- Turned by a knob, this screw presses a pipe cutter's slide forward with up to 2 kN and about 3 N·m.
- Datum: the centre of an 8 mm thrust ball at its front end; distances run rearward.
- It lies in the slide's 10 mm bore, which ends at 164.3 mm. From 2 to 134 mm that bore is open on one side for the nut.
- The nut, 15 mm long and cut to suit this screw, bears from that side only. It works anywhere from 7 to 122 mm. It swings on a pin 11 mm off the screw's axis and 11 mm behind the middle of the nut's thread, so the thrust draws it in.
- A quarter turn may feed 0.5 mm at most, and the setting must hold by itself.
- A fixed 3 mm pin crosses the bore at 156.3 mm, 5.3 mm off the axis. It must draw the screw and slide back together.
- Knob: bore 8 mm, hub face at 165.8 mm, 18.7 mm deep.
- Greased, with some grit. 4,000 a year.

A pitch of 1.5 mm feeds 0.375 mm per quarter turn. On a 10 mm trapezoidal thread the lead angle is 3°, so greased friction holds the setting.

The flanks of a one-sided nut alone push the screw sideways with 0.27 of the thrust, but here the thrust also swings the nut in. It acts some 4.5 mm off the axis, 6.5 mm from the nut's pivot, so the whole push is 6.5 / 11 = 0.6 of the thrust, or 1.2 kN at most, and the crests have to carry that in the bore. They are therefore left flat, 0.5 mm wide, and ground to 9.9 mm together with the plain rear land. The thread runs from near the tip to 131 mm, beyond the nut's last position, and ends in an 8 mm neck for the tool's run-out.

The tip has a 90° cup for the ball, with a centre hole in its bottom for the lathe. Cup and thread are induction hardened, which 42CrMo4 takes well.

A groove of 7.4 mm diameter, 4 mm wide, clears the cross pin by 0.1 mm and gives it 1 mm of end play, so the pin carries load only when the screw is drawn back or the slide hits its opening stop. The knob's seat is 18.5 mm long, turned to 8.03 mm and then knurled for the press fit. A shoulder stops the hub.

The model, in FreeCAD:

```python
"""Feed screw. Along Z, front end up.

The brief's datum, the ball's centre, lies at z = BALL_Y = 89.3; a place d mm behind it has z = 89.3 - d.
"""

import math
import FreeCAD as App
import Part
from FreeCAD import Vector


def tan(degrees):
    return math.tan(math.radians(degrees))


def sin(degrees):
    return math.sin(math.radians(degrees))


EDGE = 0.5  # chamfers
TROUGH_D = 10
THRUST_Y, POINT = 91, 118  # the screw's bore ends in the drill's point, the thrust ball's seat
POINT_Y = THRUST_Y + TROUGH_D / 2 / tan(POINT / 2)
PITCH, THREAD_D, THREAD_DEEP, ROOT_FLAT, FLANK = 1.5, 9.9, 0.85, 0.55, 15
NECK_D, NECK_L, THREAD_FROM, THREAD_START = 8, 3, -42, -44
BALL_D, CUP, CUP_D, CENTRE_D, TIP_D = 8, 90, 6.6, 2.5, 7.8  # the thrust ball's cup, with a centre hole in its bottom
BALL_Y = POINT_Y - BALL_D / 2 / sin(POINT / 2)
CUP_Y = BALL_Y - BALL_D / 2 / sin(CUP / 2)
TIP_Y, CENTRE_Y = (CUP_Y + d / 2 / tan(CUP / 2) for d in (CUP_D, CENTRE_D))
THREAD_TO, CENTRE_END = TIP_Y - (THREAD_D - TIP_D) / 2, CENTRE_Y - CENTRE_D / 2 / tan(30)
KEEP_Y = -67
KEEP_D = 7.4
KEEP_W = 4
KNOB_Y = -94
KNOB_HUB_L = 17.5
KNOB_BORE = 8
KNURL_L, KNURL_Y = KNOB_HUB_L + 1, KNOB_Y + KNOB_HUB_L
KNURL_D = KNOB_BORE + 0.03  # as turned; the knurl raises its crests some 0.3 more and is drawn plain


def profile(points):
    """A closed wire in the XZ plane from points (radius, z)."""
    return Part.makePolygon([Vector(x, 0, z) for x, z in points + points[:1]])


def turned(points):
    """A solid of revolution about Z from points (radius, z)."""
    return Part.Face(profile(points)).revolve(Vector(0, 0, 0), Vector(0, 0, 1), 360)


def thread_groove(bottom, mouth, flat, start, end):
    """A right-handed groove along Z, flat wide at the radius bottom, and open toward the radius mouth."""
    half = flat / 2 + abs(mouth - bottom) * tan(FLANK)
    turn = Part.makeHelix(PITCH, PITCH, bottom).Edges[0]
    path = Part.Wire(
        [turn.translated(Vector(0, 0, start + k * PITCH)) for k in range(math.ceil((end - start) / PITCH))]
    )
    section = profile([(bottom, start - flat / 2), (mouth, start - half),
                       (mouth, start + half), (bottom, start + flat / 2)])
    return path.makePipeShell([section], True, True)  # solid, Frenet


rear, neck, keep = KNURL_Y - KNURL_L, THREAD_FROM - NECK_L, KEEP_Y - KEEP_W / 2
r = THREAD_D / 2
screw = turned([(0, rear), (KNURL_D / 2 - EDGE, rear), (KNURL_D / 2, rear + EDGE), (KNURL_D / 2, KNURL_Y), (r, KNURL_Y),
                (r, keep), (KEEP_D / 2, keep), (KEEP_D / 2, keep + KEEP_W), (r, keep + KEEP_W),
                (r, neck - EDGE), (r - EDGE, neck), (NECK_D / 2, neck), (NECK_D / 2, THREAD_FROM), (r, THREAD_FROM),
                (r, THREAD_TO), (TIP_D / 2, TIP_Y), (CUP_D / 2, TIP_Y), (CENTRE_D / 2, CENTRE_Y), (0, CENTRE_END)])
screw = screw.cut(thread_groove(r - THREAD_DEEP, r + 0.1, ROOT_FLAT, THREAD_START, TIP_Y))

result = screw
Part.show(result)
```
